A vacuum gripper for punched sheet has two parallel rails, and across them lie two bars that carry two suction cups each. I need that bar: two per gripper, 800 a year.

Measure along the bar from its middle. The rails are 30 mm square profile with 8 mm slots, centred at ±54 mm, and take M6 slot nuts. The cups must stand at ±136 mm, in the middle of the sheet's webs. Each cup hangs on a sprung stem with an M14 x 1 thread, held by nuts 19 mm across flats. At full vacuum a cup can pull with 185 N before it lets go. The sheets are oily, and everything here counts against the robot's payload.

The cup lets go at 185 N, so that is the most a sheet can pull on each end of the bar. It acts 82 mm beyond the rail's screw and makes 15.2 N m there. In a bar 30 mm wide and 8 mm thick, less the 6.6 mm hole, that is about 61 MPa. 6061-T6 yields at well over 200, and the tip moves a little over 1 mm.

Payload counts, so it is aluminium, laser-cut from plate and left bare. The two rail holes are small for the thickness and are drilled.

The width of 30 mm matches the rail and leaves 7.75 mm of metal on each side of the 14.5 mm stem holes, with a full seat for the 19 mm nuts. At 310 mm long, the bar ends 19 mm past each stem.

CAD program (OpenSCAD, mm):

```openscad
// Cross bar.

$fn = 96;

rail_y = 54;
bar = [310, 30];
bar_t = 8;
cup_y = 136;
rail_hole_d = 6.6;
stem_hole_d = 14.5;
corner = 4;
eps = 0.01;

// Through holes of diameter d, at y and -y
module holes(y, d) {
    for (v = [-y, y])
        translate([0, v, -eps])
            cylinder(d = d, h = bar_t + 2 * eps);
}

difference() {
    linear_extrude(bar_t)
        offset(r = corner)
            square([bar[1] - 2 * corner, bar[0] - 2 * corner], center = true);
    holes(rail_y, rail_hole_d);
    holes(cup_y, stem_hole_d);
}
```
